- The piece joins a toothed belt to a sliding saddle, which the belt pulls to and fro.
- Datum: the saddle's upright outer face and its underside.
- Saddle: four M5 threads in that face, 22 mm apart along the travel, 12 and 38 mm above the underside.
- Belt: HTD 5M, 25 mm wide, running along the travel. Its middle lies 19.5 mm out from the face. Its smooth back is up, 34.1 mm below the underside, and the band under it is 1.7 mm thick.
- A toothed jaw, 39 mm wide and 40 mm long, presses the belt up from below. It has four holes for M3 screws, 32 mm apart across the belt and 26 mm along it.
- Pull: 250 N in steady work, 760 N at peak, both ways.
- A cover stands 53 mm out from the face.
- 400 a year.

The belt runs below and outside the saddle, so the clamp is an L: an upright plate 8 mm thick on the saddle, and a foot 14 mm thick over the belt. It is milled from a block of 6061, which keeps the moving mass low.

A groove of 25.4 x 1.5 mm in the foot's underside takes the belt's back, and the jaw screws up against the foot beside it. The groove is 0.2 mm shallower than the band is thick, and the jaw pinches the band by that much. In a groove only 0.1 mm deeper than the band, the jaw would meet the foot before it presses the belt: only the teeth would hold it, and they could work to and fro in the jaw as the pull reverses.

The pull acts about 60 mm below the middle of the four M5 screws. At 760 N the worst screw's share is about 825 N, and friction under one M5 screw holds some 900 N. The belt also pulls 19.5 mm outside the face, which eases two of the screws. So there is hardly any margin at peak, and the screws must be tightened to torque. In steady work the share is a third of that.

At the lower screws the plate bends with about 23 MPa. The inner corner has a radius of 6.5 mm, and the piece is anodised.

CAD program (build123d, mm):

```python
"""Y clamp. X = 0 is the middle of the saddle, 23 inside its outer face; Z = 0 is its underside; Y runs along the travel."""

import math
from build123d import *

RIGHT = (1, 0, 0)
BACK = (0, 1, 0)
FRONT = (0, -1, 0)
UP = (0, 0, 1)
DOWN = (0, 0, -1)
SIDES = (1, -1)
CUT = Mode.SUBTRACT
PITCH = {3: 0.5, 4: 0.7, 5: 0.8, 6: 1, 8: 1.25, 10: 1.5, 14: 2, 16: 2}
CORE = {3: 2.5, 4: 3.3, 5: 4.2, 6: 5, 8: 6.8, 10: 8.5, 14: 12.1, 16: 14}
CLEAR = {3: 3.4, 4: 4.5, 5: 5.5, 6: 6.6, 8: 9, 10: 11}
BED_DECK = -20
BELT_PITCH = 5
BELT_WIDTH = 25
BELT_BACK = 1.7
BELT_PINCH = 0.2  # the jaw presses the band so much thinner
PITCH_LINE = 0.57
Y_PULLEY_TEETH = 16
X_PULLEY_TEETH = 20
Y_RAIL_X = 94
Y_BLOCK_HIGH = 30
Y_BELT_X = 136.5
CROSS_SHAFT_H = -38
SADDLE_SIZE = (46, 158, 46)
Y_CLAMP_ROWS = (12, 38)


def at(point, way=UP, x=None):
    """A place whose z axis points along way."""
    return Plane(origin=point, x_dir=x or (RIGHT if way[0] == 0 else BACK), z_dir=way).location


def facing(way, points):
    return [at(point, way) for point in points]


def on_each(parents, places):
    return [parent * place for parent in parents for place in places]


def pitch_radius(teeth):
    return teeth * BELT_PITCH / math.tau


Y_BELT_INSIDE, X_BELT_INSIDE = (pitch_radius(teeth) - PITCH_LINE for teeth in (Y_PULLEY_TEETH, X_PULLEY_TEETH))


def block(x, y, z, mode=Mode.ADD):
    """A box between two values on each axis."""
    with Locations((min(x), min(y), min(z))):
        Box(abs(x[1] - x[0]), abs(y[1] - y[0]), abs(z[1] - z[0]), align=Align.MIN, mode=mode)


def both(half):
    return -half, half


def around(centre, size):
    return centre - size / 2, centre + size / 2


def bore(d, depth, places):
    with Locations(*places):
        Cylinder(d / 2, depth, align=(Align.CENTER, Align.CENTER, Align.MAX), mode=CUT)


def tap(size, depth, places):
    """A blind tapped hole, with the drilled run-out under it."""
    bore(size, depth, places)
    bore(CORE[size], depth + 3 * PITCH[size], places)


def outline(*corners, plane=Plane.XY):
    """A sketch through corners (x, y) or (x, y, radius)."""
    with BuildSketch() as sketch:
        Polygon(*[corner[:2] for corner in corners], align=None)
        for x, y, radius in (corner for corner in corners if len(corner) == 3):
            fillet(sketch.vertices().sort_by_distance((x, y, 0))[0], radius)
    return plane * sketch.sketch


def across_y(y):
    """Seen from the front; it extrudes toward the front."""
    return Plane.XZ.offset(-y)


SADDLE_H = BED_DECK + Y_BLOCK_HIGH
Y_CLAMP_SCREWS = facing(RIGHT, [(SADDLE_SIZE[0] / 2 + 8, side * 11, h) for side in SIDES for h in Y_CLAMP_ROWS])
JAW_WIDE = 39
Y_JAW_SIZE = (40, 5)
Y_JAW_HOLES, X_JAW_HOLES = ([Pos(side * 16, y) for side in SIDES for y in rows] for rows in ((13, -13), (28, 0, -28)))
Y_JAW = at((Y_BELT_X - Y_RAIL_X, 0, CROSS_SHAFT_H + Y_BELT_INSIDE + 0.05 + BELT_PINCH - SADDLE_H), DOWN)  # on a saddle

face, top, (x, _, low) = SADDLE_SIZE[0] / 2, SADDLE_SIZE[2], Y_JAW.position
with BuildPart() as clamp:
    section = outline((face, low), (x + JAW_WIDE / 2, low), (x + JAW_WIDE / 2, low + 14), (face + 8, low + 14, 6.5), (face + 8, top), (face, top), plane=across_y(Y_JAW_SIZE[0] / 2))
    extrude(section, Y_JAW_SIZE[0], dir=FRONT)
    block(around(x, BELT_WIDTH + 0.4), both(Y_JAW_SIZE[0] / 2), (low, low + BELT_BACK - BELT_PINCH), CUT)
    bore(CLEAR[5], 8, Y_CLAMP_SCREWS)
    tap(3, 8, on_each([Y_JAW], Y_JAW_HOLES))

result = clamp.part
```
